Six clamps on a table saw are tightened by hand, among them those of the guard, the riving knife, the mitre gauge's face and its hold-down arm. One knob should serve them all. In three places it turns the head of an M6 bolt, 10 mm across flats and 4 mm high, with the shank coming out toward the clamp and a thin M6 nut tightened against the knob's inner end. In the other three it turns an M6 nut with a hexagon 10 mm across flats and 5.2 mm high, on a bolt that comes from the clamp. Fingers, often gloved or dusty, apply up to 2 N·m. The fastener must not drop out when the knob is off the saw. That makes 90,000 a year.

At 90,000 a year this is a moulding, in PA6-GF30, which holds a hexagon under torque.

The hexagonal seat is open at the outer face and 5.3 mm deep, so it takes either the head or the nut. It is 9.94 mm across flats, which is a slight press only for the largest fasteners: standard M6 heads and nuts run from 9.78 to 10.00 mm. The thin nut keeps the bolts in all the same, but between plain flats a small nut would have up to 0.16 mm of play and drop out when the knob is off the saw. So each flat of the seat has a rounded crush rib down its middle, 0.15 mm high and about 0.5 mm wide; the 9.64 mm between opposite ribs grips every nut, the smallest by 0.14 mm, until the clamp's pull does. At 2 N·m, six half-flats of 11.5 mm² with a lever of 1.9 mm see about 15 MPa on average.

The star is 28 mm across, with six finger notches 4.5 mm deep. The notches face the flats of the hexagon and the lobes its corners, which leaves about 4.5 mm of wall at each notch. Below the seat, 6 mm of material with a 6.2 mm bore takes the clamping pull. Its 16 mm stem holds the fingers at least 5.5 mm off the clamped piece and gives the thin nut a flat face. The mould parts under the star, and both sides are drafted.

The part in FreeCAD (millimetres):

```python
"""Star knob. Takes the head or the nut of an M6 bolt."""

from math import cos, radians, sin, sqrt, tan

import FreeCAD as App
import Part
from FreeCAD import Vector

TIGHT = 0.03  # how far under size a seat is, for a press fit
RIB_H, RIB_R = 0.15, 0.3  # height and rounding of the seat's crush ribs

ORIGIN, Z_AXIS = Vector(0, 0, 0), Vector(0, 0, 1)


def hex_seat(flats, start, end):
    """Turns the head of an ISO 4017 bolt or an ISO 4032 nut. Its grip only serves until the screw clamps the piece."""
    radius = (flats - 2 * TIGHT) / sqrt(3)
    corners = [
        Vector(radius * cos(radians(a)), radius * sin(radians(a)), start)
        for a in range(0, 360, 60)
    ]
    outline = Part.makePolygon(corners + corners[:1])
    return Part.Face(outline).extrude(Vector(0, 0, end - start))


def polar_array(shape):
    """Six copies around the Z axis, the first at 30 degrees."""
    return [shape.rotated(ORIGIN, Z_AXIS, a) for a in range(30, 390, 60)]


KNOB_SEAT, STAR_Z0, STAR_Z1 = 6, 5.5, 11.3

height = STAR_Z1 - STAR_Z0
draft = radians(1.5)
top_radius = 28 / 2 - height * tan(draft)
foot_radius = 16 / 2 - STAR_Z0 * tan(radians(2))

# drafted disc with a chamfered rim, on a drafted foot
profile = Part.makePolygon(
    [
        Vector(0, 0, 0),
        Vector(foot_radius, 0, 0),
        Vector(16 / 2, 0, STAR_Z0),
        Vector(28 / 2, 0, STAR_Z0),
        Vector(top_radius + sin(draft), 0, STAR_Z1 - cos(draft)),
        Vector(top_radius - 1, 0, STAR_Z1),
        Vector(0, 0, STAR_Z1),
        Vector(0, 0, 0),
    ]
)
p = Part.Face(profile).revolve(ORIGIN, Z_AXIS, 360)
p = p.rotated(ORIGIN, Z_AXIS, 30)  # puts the seam in a flute

# flutes between the points of the star
flute = Part.makeCone(
    11 / 2 - height * tan(draft), 11 / 2, height, Vector(15, 0, STAR_Z0)
)
p = p.cut(polar_array(flute))

# crush ribs down the middle of the seat's flats, which keep the smallest nut in
rib = Part.makeCylinder(
    RIB_R,
    STAR_Z1 - KNOB_SEAT,
    Vector(10 / 2 - TIGHT - RIB_H + RIB_R, 0, KNOB_SEAT),
)

# seat and screw hole
p = p.cut(hex_seat(10, KNOB_SEAT, STAR_Z1).cut(polar_array(rib)))
p = p.cut(Part.makeCylinder(6.2 / 2, KNOB_SEAT))

result = p.removeSplitter()
Part.show(result)
```
